In a robot joint, the thin cup of a strain wave gear is bolted to its output bearing by six M5 x 12 screws of class 12.9, put in from the bearing's side where the cup's inside can no longer be reached. Something inside the cup must take their threads. Its datum is the cup's boss, 27.2 mm in diameter and 3 mm thick, behind 4 mm of bearing ring; the screws lie on a 19 mm circle, the first at 30°, two hardened 2 mm dowels stand 1.1 mm out of the boss on a 22 mm circle at 0° and 180°, a 10 mm tube passes through the middle, and the motor shaft's end turns 14.4 mm above the boss. The joint gives 54 N m at peak and up to 76 N m when its brake catches, the part must stay in place before the screws go in, and 6,000 are made a year.

A tapped ring replaces six nuts that nobody could hold. It is turned from 42CrMo4, because class 12.9 screws get only 5 mm of thread.

That 5 mm is the ring's thickness: 12 mm of screw less 4 mm of bearing ring and 3 mm of boss. The ring ends 9.4 mm below the motor shaft. Its outside matches the boss at 27.2 mm, which leaves 1.6 mm outside the threads. The 10.5 mm bore clears the tube by 0.25 mm all round.

Friction under the screws carries the torque. With about 11 kN in each, one face holds 6·11,000·0.15·0.0095 = 94 N m, above the 76 N m.

The two dowel holes are blind, 2 mm deep, and differ. One is 1.99 mm and presses onto its dowel, so the ring stays put until it is bolted. The other is 2.2 mm and only sets the angle, so the two cannot fight over their spacing.

CAD program (FreeCAD, mm):

```python
"""Large clamp ring. Lies on the flexspline's boss inside the cup, so that the output bearing is bolted on from outside, after the gear has been meshed.
Until then the first dowel holds it by a press fit. The other only clocks it, in a clearance hole.
The boss's face, on which the ring lies, is at z = -45.5, and the motor is toward +z."""

import math
import FreeCAD as App
import Part
from FreeCAD import Vector

GAP = 0.5  # between faces that turn past each other
K5 = 0.01
LEAD = 0.3  # lead-in chamfer
GEAR_DOWEL = (2, 6)
GEAR_DOWEL_DEEP = 2
GEAR_DOWEL_FREE = 2.2  # the clamp ring's holes for all but the first dowel

# The joint's sizes, and the heights that follow from them. Its origin lies on the joint's axis, and +z points from the output bearing to the motor.
out = 59
tube_d = 10
roller_width = 13
boss_d, boss = 27.2, 3
boss_pcd, boss_screw, boss_n = 19, (5, 12), 6
clamp = 5
dowel_pcd, dowel_n = 22, 2

end = -out
roller_z = end + GAP
roller_top = roller_z + roller_width
flex_z = roller_top - 3
clamp_z = flex_z + boss


def polar(radius, angle):
    return radius * math.cos(math.radians(angle)), radius * math.sin(math.radians(angle))


def circle_of(pcd, count, start=None):
    """Points on a bolt circle; unless told otherwise they straddle the x axis."""
    return [polar(pcd / 2, (180 / count if start is None else start) + k * 360 / count) for k in range(count)]


def at_height(points, z):
    return [Vector(x, y, z) for x, y in points]


bore, rim = tube_d / 2 + 0.25, boss_d / 2

ring = Part.makeCylinder(rim, clamp, Vector(0, 0, clamp_z))
lead_edges = [e for e in ring.Edges if abs(e.CenterOfMass.z - clamp_z) < 1e-4]
ring = ring.makeChamfer(LEAD, lead_edges)

first, *others = at_height(circle_of(dowel_pcd, dowel_n, 0), clamp_z)
holes = [Part.makeCylinder(bore, clamp, Vector(0, 0, clamp_z))]
holes += [Part.makeCylinder(boss_screw[0] / 2, clamp, p) for p in at_height(circle_of(boss_pcd, boss_n), clamp_z)]
holes.append(Part.makeCylinder((GEAR_DOWEL[0] - K5) / 2, GEAR_DOWEL_DEEP, first))
holes += [Part.makeCylinder(GEAR_DOWEL_FREE / 2, GEAR_DOWEL_DEEP, p) for p in others]

result = ring.cut(holes)
Part.show(result)
```
